Two doors close the equipment bay of a laboratory printer; this is one of them. Measure from its upright pivot axis, 10 mm behind the cabinet's face, and from mid-height.
- The jamb is 23 mm outward; the opening's middle, where the other door begins, is 444 mm inward. Sill and lintel are 678 mm apart. Seams: 3 mm.
- Plastic pivot bushes with 10 mm barrels press in at top and bottom.
- A recessed pull sits 386 mm from the axis at mid-height: cup 36 x 76 mm, M3 screws at ±22 and ±44 mm.
- Near the top edge, 20 mm behind the face, a magnetic catch (386 mm from the axis) and a switch magnet (314 mm) need a flat, magnetic surface. An earth wire (60 mm) and a stay (210 mm) attach there with M4 studs.
- 40 left and 40 right a year, preferably one shape.

A folded pan in 1.2 mm DC01 gives a stiff door from one blank, and 80 a year suits laser and press brake. It is 462.5 x 672 mm and 20 mm deep, which leaves the 3 mm seams.

The top and bottom flanges have 15 mm returns. These stiffen the edges and give catch, magnet and studs their flat surface 20 mm behind the face. The side flanges stay plain.

The pivot bores, 10 mm, are reamed in a jig through the top and bottom flanges, 20 mm from the hinged edge. As the door opens, its rounded front corner swings 21.6 mm from the axis, so 1.4 mm of the seam stays free.

Stud holes are cut in both returns, and the pull's opening is at mid-height. Turned upside down, the same piece is therefore the other door. Powder coat finishes it. The coat insulates, so the return is masked round the earth stud, and the lug lies on bare steel. The pivot bores are plugged, so that they keep their 10 mm for the bushes.

CAD program (build123d, mm):

```python
"""Bay door."""

from functools import cache
from itertools import product as combinations
from build123d import *

UP = (0, 0, 1)
DOWN = (0, 0, -1)
RIGHT = (1, 0, 0)
REAR = (0, 1, 0)
SIDES = (-1, 1)


def pm(size, middle=0):
    """Two places, size to each side of the middle."""
    return middle - size, middle + size


def grid(*axes):
    """Every point with one of the given x, y and z values."""
    return list(combinations(*[a if isinstance(a, tuple) else (a,) for a in axes]))


CLEAR = {3: 3.4, 4: 4.5, 5: 5.5, 6: 6.6, 8: 9}
WIDTH = 1120
SHEET = 1.2
POST_FACE = 93
JAMB = WIDTH / 2 - POST_FACE
GAP = 3
PAN = 20
LIP = 15
BAY = (175, 853)
DOOR_HALF = JAMB - GAP
PIVOT_IN = PAN / 2
PIVOT_EDGE = 20
BUSH = 10
BAY_DOOR = (DOOR_HALF - GAP / 2, BAY[1] - BAY[0] - 2 * GAP)
BAY_DOOR_X = (DOOR_HALF + GAP / 2) / 2
LIP_STUD_IN = 8.5
DOOR_EARTH = 60
DOOR_STAY = 210
PULL_X = 58
PULL_CUP = (36, 76)
PULL_SCREWS = (pm(22), pm(44))


def at(point, up=UP, along=None):
    """A place with its z axis along up and its x axis along along."""
    return Location(Plane(point, along or (REAR if abs(up[0]) == 1 else RIGHT), up))


PLANES = {"x": Plane.YZ, "y": Plane.ZX, "z": Plane.XY}


def block(x, y, z, r=0, along="z", mode=Mode.ADD):
    """A prism between the limits x, y and z; its edges along one axis are rounded by r."""
    u, v, w = (sorted(s) for s in {"x": (y, z, x), "y": (z, x, y), "z": (x, y, z)}[along])
    with BuildSketch(PLANES[along].offset(w[0])) as face, Locations((sum(u) / 2, sum(v) / 2)):
        RectangleRounded(u[1] - u[0], v[1] - v[0], r) if r else Rectangle(u[1] - u[0], v[1] - v[0])
    extrude(face.sketch, w[1] - w[0], mode=mode)


def pocket(x, y, z, r=0, along="z"):
    block(x, y, z, r, along, Mode.SUBTRACT)


def outline(corners):
    """A sketch through corners (u, v) or (u, v, radius)."""
    with BuildSketch() as face:
        Polygon(*[c[:2] for c in corners], align=None)
        for c in corners:
            if len(c) > 2:
                fillet(face.vertices().sort_by_distance((*c[:2], 0))[0], c[2])
    return face.sketch


def prism(sketch, along, limits, mode=Mode.ADD):
    extrude(PLANES[along].offset(limits[0]) * sketch, limits[1] - limits[0], dir=PLANES[along].z_dir, mode=mode)


def boss(points, way, d, length, mode=Mode.ADD):
    with Locations(*[at(p, way) for p in points]):
        Cylinder(d / 2, length, align=(Align.CENTER, Align.CENTER, Align.MIN), mode=mode)


def drill(points, way, d, depth):
    boss(points, way, d, depth, Mode.SUBTRACT)


def folded(corners, t=SHEET):
    """The section of a folded strip, with its metal to the left of the corners. The inside radius is t, or a corner's third value less t."""
    ways = [(Vector(b[:2]) - Vector(a[:2])).normalized() for a, b in zip(corners, corners[1:])]
    near, far = [], []
    for corner, a, b in zip(corners, [ways[0], *ways], [*ways, ways[-1]]):
        inward = Vector(-a.Y - b.Y, a.X + b.X) * (t / (1 + a.dot(b)))
        outer, turn = corner[2] if len(corner) > 2 else 2 * t, a.cross(b).Z
        radii = [(), ()] if abs(turn) < 1e-6 else [(outer,), (outer - t,)][::1 if turn > 0 else -1]
        near.append((*corner[:2], *radii[0]))
        far.append((corner[0] + inward.X, corner[1] + inward.Y, *radii[1]))
    return outline(near + far[::-1])


def pan(width, height, depth=PAN, lips=0, t=SHEET):
    """A folded pan with its outer face on z = 0. lips: the returns on the flanges that run along x."""
    block(pm(width / 2 - 2 * t), pm(height / 2 - 2 * t), (0, t))
    for turn, length, reach, lip in zip((0, 90, 180, 270), (width, height) * 2, (height, width) * 2, (lips, 0) * 2):
        with BuildPart(mode=Mode.PRIVATE) as flange:
            prism(folded([(lip, depth)] * bool(lip) + [(0, depth), (0, 0), (4 * t, 0)], t), "x", pm(length / 2 - 2 * t))
            block(pm(length / 2 - t - 0.1), (0, t), (2 * t, depth - 2 * t * bool(lip)))
        add(Rot(0, 0, turn) * Pos(0, -reach / 2, 0) * flange.part)


@cache
def make_bay_door():
    """The left door as seen from inside; the right one is the same, upside down.
    The origin is the middle of the outer face, y is up, and the pivot axis is at x = 211.25, z = 10."""
    width, height = BAY_DOOR
    pull = PULL_X - BAY_DOOR_X
    with BuildPart() as p:
        pan(width, height, lips=LIP)
        pocket(pm(PULL_CUP[0] / 2 + 0.5, pull), pm(PULL_CUP[1] / 2 + 0.5), (0, SHEET), 3)
        drill([(pull + x, y, 0) for x, y in grid(*PULL_SCREWS)], UP, CLEAR[3], SHEET)
        for s in SIDES:
            drill([(width / 2 - PIVOT_EDGE, s * height / 2, PIVOT_IN)], (0, -s, 0), BUSH, SHEET)
        drill(grid(tuple(width / 2 - PIVOT_EDGE - u for u in (DOOR_EARTH, DOOR_STAY)), pm(height / 2 - LIP_STUD_IN), PAN), DOWN, 4, SHEET)
    return p.part


result = make_bay_door()
```
